Clear polycarbonate sheets, 5 mm thick, close the back of a robot cell. Along each upright edge something has to hold the sheet to its post so that it can't be pushed off.
- Tapping screws of 4.8 mm with 9.5 mm heads go into the post, in one row, at heights from 230 to 1,830 mm, every 200 mm.
- The sheet's holes are 8 mm, because it grows with warmth. Its edge is 17 mm from the row.
- On the wider posts the row is 11 mm from the post's edge, and a second row runs 38 mm away with a piece of its own.
- At these posts the sheets reach from 175 mm to at least 1,880 mm.
- Daily wiping, no sharp corners.
- 600 a year.

A 9.5 mm head over an 8 mm hole grips less than 1 mm of plastic on each side, and a good push would pull the sheet over it. A continuous steel strip under the heads spreads the grip along nearly the whole edge, and the sheet can still creep under it.

The strip is 20 mm wide, so it bears 6 mm on each side of a hole. It also stays 1 mm inside the post's edge and leaves 18 mm to its neighbour on the wider posts. At 1,640 mm long it runs 20 mm past the end screws.

I cut it by laser from 3.04 mm 304 sheet, stiff enough to press between screws 200 mm apart. The nine holes are 5.5 mm, which gives 0.35 mm of play round each screw over the long row. The corners are rounded to 3 mm.

The part in OpenSCAD (millimetres):

```openscad
// Back strip; y runs up it from its middle, which sits at a height of 1,030 mm.

$fn = 96;

CLEAR_M5 = 5.5;
GA11 = 3.04;
STRIP = 20;
SCREW_ROWS = [for (k = [0:8]) 230 + 200 * k];  // on the back guard

eps = 0.01;

module rect(long, wide, r) {
    offset(r = r)
        square([long - 2 * r, wide - 2 * r], center = true);
}

// Plain holes of a sheet.
module pierce(spots, d, thickness) {
    for (s = spots)
        translate([s[0], s[1], -eps])
            cylinder(d = d, h = thickness + 2 * eps);
}

module plain_plate(long, wide, thickness, corner, spots, d) {
    difference() {
        linear_extrude(height = thickness)
            rect(long, wide, corner);
        pierce(spots, d, thickness);
    }
}

module clamp_strip(rows, d) {
    first = rows[0];
    last = rows[len(rows) - 1];
    middle = (first + last) / 2;
    plain_plate(STRIP, last - first + 2 * STRIP, GA11, 3,
        [for (row = rows) [0, row - middle]], d);
}

clamp_strip(SCREW_ROWS, CLEAR_M5);
```
